A four-bar linkage turns the thumb's first cradle on a hand exoskeleton. This link is one of its two swinging bars, standing between a fixed base and a moving beam.

Requirements, measured from the lower pivot:

- Lower pivot: a 2.96 mm pin held in the base, in a slot 4.2 mm wide.
- Upper pivot: 14.2 mm away, on a 2.5 mm dowel pin, 8 mm long. The beam's two cheeks have 2.53 mm running holes and stand 4.2 mm apart.
- Behind the upper pivot, the beam's slot ends 4.1 mm from the axis, in corners of 2.05 mm radius.
- Load: 200 N along the link, either way, with the thumb held and its drive at the force limit.
- Indoor use, with greased pivots; 150 a year.

Both slots are 4.2 mm wide, so a flat 4 mm plate fits them with 0.1 mm a side. That makes the link a laser-cut 6061-T6 blank with two reamed holes and no milling.

The ends differ because their pins do. The lower hole is 3 mm and runs on the base's pin, in an eye of 2.7 mm radius. The upper pin turns in the beam, so the link must grip it: its hole is 2.48 mm for a press fit. That eye is 2.4 mm in radius, which leaves 1.7 mm to the end of the beam's slot at mid-thickness, but only 0.07 mm between the eye's edges and the slot's round corners. The model's edges are sharp: break them by 0.2 mm round this eye, so that they do not rub.

A straight neck 2.2 mm wide joins the eyes, with 2.1 mm blends. At 200 N it carries 200 / (2.2 × 4) = 23 MPa, and the section beside the upper hole about 22 MPa. The two are evenly loaded, and far below what 6061-T6 stands.

The press fit asks more of the upper eye than the load does. The dowel pin measures 2.502 to 2.508 mm, so it stretches the hole's edge by up to 0.028 / 2.48 = 1.1%. 6061-T6 yields at about 0.4% and breaks near 10%: the metal next to the pin yields, but it does not crack, and it keeps its grip.

The model, in CadQuery:

```python
"""Thumb guide link, laid flat: the origin is in the lower pivot at mid-thickness, and x runs to the upper pivot."""

import math
import cadquery as cq

PIN = 3.0  # reamed H7
JOURNAL_PRESS = 2.48
JOURNAL_EYE = 2.4
EYE = 2.7  # radius of a link's eye
BLEND = 2.1  # radius of inside corners
TONGUE = 4.0
GUIDE_W = 2.2

# Pivots, as (forward, up) from a point behind and below the front end of the actuator's tube
guide_foot = (24, -11.3)  # the guide link on the base
guide_head = (24.7, 2.9)  # and on the beam

end = math.dist(guide_foot, guide_head)
half = GUIDE_W / 2
x0 = math.sqrt(EYE**2 - half**2)  # where the bar meets the lower eye
x1 = end - math.sqrt(JOURNAL_EYE**2 - half**2)  # and the upper one

result = (
    cq.Workplane("XY")
    .workplane(offset=-TONGUE / 2)
    .moveTo(x0, -half)
    .lineTo(x1, -half)
    .threePointArc((end + JOURNAL_EYE, 0), (x1, half))
    .lineTo(x0, half)
    .threePointArc((-EYE, 0), (x0, -half))
    .close()
    .extrude(TONGUE)
    .edges("|Z")
    .fillet(BLEND)
    .faces(">Z")
    .workplane(origin=(0, 0, 0))
    .hole(PIN)
    .moveTo(end, 0)
    .hole(JOURNAL_PRESS)
)
```
